- Caps one end of a motor's steel tooth so that a coil can be wound over it; the same part serves both ends. 480,000 a year.
- Datum: stack end face and motor axis.
- Tooth: 4 mm wide from 17.2 to 23.4 mm off the axis, then yoke. Inward of 17.2 it widens to a tip, 6.6 mm wide at 16. A 1.5 mm hole in the yoke, 24.8 off the axis, can locate the part.
- Films beside the tooth stand 2.2 mm out of the stack, and need a flat flank behind them. They follow the slope under the tip too.
- Coil: 0.46 mm wire, building up to 3 mm over its seat.
- Two 1 mm pins, 6 long, 24.8 off the axis at 7.5° to each side, end 8.6 above the stack. A circuit board lies on the part at 6.6.
- Stay between 15.75 and 26.5 mm from the axis; teeth repeat every 30°.
- Wire tension, soldering heat at the pins, then about 100 °C.
- The mould has no side cores.

The part must stay stiff under wire tension and stand a soldering iron on its pins, which points to glass-filled flame-retardant PBT. It is moulded, parted at the face that lies on the stack, and everything above that face draws straight out.

The coil's seat is a saddle as wide as the tooth and 2.8 mm high. Its flanks are straight for 2.2 mm, where the films lie, then round off at 0.6 so the wire isn't bent over an edge. Cheeks 5.8 mm high hold the coil in: 2.8 plus the 3 mm it builds.

The outer cheek also takes the pins. Their 0.99 mm holes start 2.6 mm above the stack, so each pin is gripped over 3.2 mm. A post between them rises to 6.6 and carries the board.

A tapered peg, 1.4 mm at its root, drops into the yoke's hole and locates the part. With 0.1 mm of play it can't grip, and one round peg doesn't stop the part from turning, so the winding fixture must press the part on the stack, in line with the tooth, until the wire holds it.

The model, in CadQuery:

```python
"""Tooth insulator. Carries the tooth's outline on between the liners' cuffs: a saddle for the coil between two cheeks, a peg in the stack, seats for two pins."""

from math import cos, radians, sin, sqrt
import cadquery as cq

teeth = 12
tooth_w = 4
yoke_u = 23.4
root_u = 17.2
tip_u = 16
tip_w = 6.6
peg_u, peg_hole = 24.8, 1.5
cuff = 2.2  # the liner stands so far out of the stack: creepage to earth
saddle_h, wall_h, post_h, cheek_u = 2.8, 5.8, 6.6, 15.9
pin_d = 1
pin_circle = 24.8
pin_floor = 2.6
ring_board = (52.6, 32)


def turned(point, angle):
    x, y = point
    return x * cos(radians(angle)) - y * sin(radians(angle)), x * sin(radians(angle)) + y * cos(radians(angle))


pin_places = [turned((pin_circle, 0), side * 90 / teeth) for side in (-1, 1)]

liner_lip = cq.Vector(tip_u - root_u, (tip_w - tooth_w) / 2).normalized()
saddle_r = saddle_h - cuff

wide, tip = tooth_w / 2, cq.Vector(root_u, tooth_w / 2) + liner_lip * 1.2

saddle = (
    cq.Workplane("YZ", origin=(root_u - 0.5, 0, 0))
    .polyline([(-wide, 0), (wide, 0), (wide - 0.02, saddle_h), (0.02 - wide, saddle_h)])
    .close()
    .extrude(yoke_u - root_u + 1)
    .edges("|X and >Z")
    .fillet(saddle_r)
)

inner_cheek = (
    cq.Workplane("XY")
    .polyline([(cheek_u, -tip.y), (tip.x, -tip.y), (root_u, -wide), (root_u, wide), (tip.x, tip.y), (cheek_u, tip.y)])
    .close()
    .extrude(wall_h, taper=0.5)
)

rim_r, half_w = ring_board[0] / 2, 11.6 / 2
rim_u = sqrt(rim_r**2 - half_w**2)
outer_cheek = (
    cq.Workplane("XY")
    .moveTo(yoke_u, -half_w)
    .lineTo(rim_u, -half_w)
    .threePointArc((rim_r, 0), (rim_u, half_w))
    .lineTo(yoke_u, half_w)
    .close()
    .extrude(wall_h, taper=0.5)
)

post = cq.Workplane("XY", origin=(pin_circle, 0, wall_h)).rect(1.8, 3.2).extrude(post_h - wall_h, taper=1)
peg = cq.Solid.makeCone(peg_hole / 2 - 0.1, peg_hole / 2 - 0.05, 2, pnt=cq.Vector(peg_u, 0, -2))
pins = cq.Workplane("XY", origin=(0, 0, pin_floor)).pushPoints(pin_places).circle(pin_d / 2 - 0.005).extrude(wall_h)

result = saddle.union(inner_cheek).union(outer_cheek).union(post).union(cq.Workplane(obj=peg)).cut(pins)
```
